Four cables enter a drone's motor controller through one end wall, and a single seal must keep water out to IP67 and keep every jacket off metal edges under vibration. From the gland's centre, across and up, they are 5.5 mm at (7, 0) and (-7, 0), 6.5 at (0, 7) and 4 at (0, -7). The seal's pocket is a cross of two round-ended slots, 9 wide with end centres 14 apart, and 5 deep; behind it a 3.5 wall has holes 1.1 larger than the cables, and in front a 3 mm plate, screwed down flat, has holes 1.4 larger. Build rate: 500 controllers a year.

One silicone block seals all four cables, with a hole of each jacket's own size. It is a cross 8.7 mm wide, so it drops into the 9 mm pocket with 0.15 a side.

Free, the body is 5.8 high. The plate presses it to 5, a seventh, and the rubber moves sideways to close on the cables and the pocket's walls. The body's thinnest wall, outside the 6.5 cable, is 1.1.

Jackets would chafe on bare holes, so the seal lines them. Collars with a 0.6 wall reach through the plate, and bushes with a 0.5 wall run 3.5 back through the case.

The collars stand 3 above the free shoulder, and so end 8.8 from the body's underside. The plate is 3 thick, and the shoulder sinks by 0.8 under it, so collars only 2.2 high would leave up to 0.8 of each hole bare just where a cable bends. These end level with the plate's outer face, or up to 0.8 proud of it where the rubber sinks less.

It is press moulded and parted at the shoulder under the collars.

The part in OpenSCAD (millimetres):

```openscad
// Supply seal.

$fn = 96;

LEAD_D = 5.5;  // 10 AWG in silicone
CASE_L = 177;
GLAND_X = CASE_L / 2 - 4;
GLAND_T = 3;
GLAND_PITCH = 7;  // cables and screws from the gland's middle
SIGNAL_D = 6.5;
LAMP_D = 4;
SUPPLY_HOLES = [
    [GLAND_PITCH, 0, LEAD_D],
    [-GLAND_PITCH, 0, LEAD_D],
    [0, GLAND_PITCH, SIGNAL_D],
    [0, -GLAND_PITCH, LAMP_D]
];  // plus, minus, signal, lamp: across, up, cable
SUPPLY_POCKET = [9, 0.15];  // width, and the play a side that the squeezed seal fills
SEAL_DEPTH = 5;
SEAL_SQUEEZE = 0.8;
COLLAR_WALL = 0.6;
ROOM_L = 152;
BUSH_WALL = 0.5;
BUSH_L = GLAND_X - SEAL_DEPTH - ROOM_L / 2;
eps = 0.01;

module slot(pitch, width) {
    hull()
        for (x = [-pitch, pitch])
            translate([x, 0]) circle(d = width);
}

// The free seal's outline.
module seal_outline() {
    play = SUPPLY_POCKET[1];
    width = SUPPLY_POCKET[0] - 2 * play;
    fillet_r = 1 + play;
    offset(r = -fillet_r) offset(delta = fillet_r) {
        slot(GLAND_PITCH, width);
        rotate(90) slot(GLAND_PITCH, width);
    }
}

// Drawn free; its plate squeezes it by a seventh, and so the cables by an eighth,
// and its collars, which sink with it, still line the plate's holes to the outer edge.
module supply_seal(holes) {
    top = SEAL_DEPTH + SEAL_SQUEEZE + GLAND_T;
    difference() {
        union() {
            linear_extrude(SEAL_DEPTH + SEAL_SQUEEZE) seal_outline();
            for (h = holes)
                translate([h[0], h[1], 0]) {
                    // collar
                    cylinder(r = h[2] / 2 + COLLAR_WALL, h = top);
                    // bush
                    translate([0, 0, -BUSH_L])
                        cylinder(r = h[2] / 2 + BUSH_WALL, h = BUSH_L + 1);
                }
        }
        for (h = holes)
            translate([h[0], h[1], -BUSH_L - eps])
                cylinder(d = h[2], h = BUSH_L + top + 2 * eps);
    }
}

supply_seal(SUPPLY_HOLES);
```
